A drone's two wings each have a carbon tube as their spar, 18 mm inside, with a lamp lead running through it. At the tube's inner end a round electric socket, 10 mm across and 12 mm long, must sit on the axis, so that it meets a fixed plug as the wing slides in. At the outer end the 2.5 mm lead must be kept off the tube's sharp edge. One part should serve both ends, which makes 240 a year. Plugging in pushes or pulls with about 20 N.

Both jobs need a ring that fills the tube's end and leaves a round hole on the axis. One shape for both ends means one part to stock, and nothing to mix up when the wing is bonded.

The outside is 17.6 mm, which leaves 0.2 mm all round for epoxy and for the tube's tolerance. The hole is 10.2 mm, a bond gap of 0.1 mm round the electric socket. At the other end the lead passes the same hole and lies on nylon in place of the cut carbon.

A length of 8 mm holds two thirds of the electric socket. It also gives about 440 mm² of bond in the tube, so 20 N load the adhesive with only 0.05 MPa. One outer edge has a 0.6 mm chamfer to start it in the tube. The ring is sintered in PA12, standing on its end, which keeps the hole round.

The part in FreeCAD (millimetres):

```python
"""Spar bush. Holds the lamp's socket in the spar's root, where it meets its plug as the wing slides in; another keeps the lead off the spar's outer edge."""

import FreeCAD as App
import Part
from FreeCAD import Vector

GLUE = 0.1  # bond line
PLAY = 0.2  # all round, between the bush and the raw tube that it sits in
SPAR_D = 20
SPAR_WALL = 1
JACK_D = 10
SPAR_BUSH = 8

radius = SPAR_D / 2 - SPAR_WALL - PLAY
bush = Part.makeCylinder(radius, SPAR_BUSH)
bush = bush.cut(Part.makeCylinder(JACK_D / 2 + GLUE, SPAR_BUSH + 2, Vector(0, 0, -1)))
top_edge = [
    e
    for e in bush.Edges
    if isinstance(e.Curve, Part.Circle)
    and abs(e.Curve.Radius - radius) < 1e-6
    and abs(e.CenterOfMass.z - SPAR_BUSH) < 1e-6
]
bush = bush.makeChamfer(0.6, top_edge)

result = bush
Part.show(result)
```
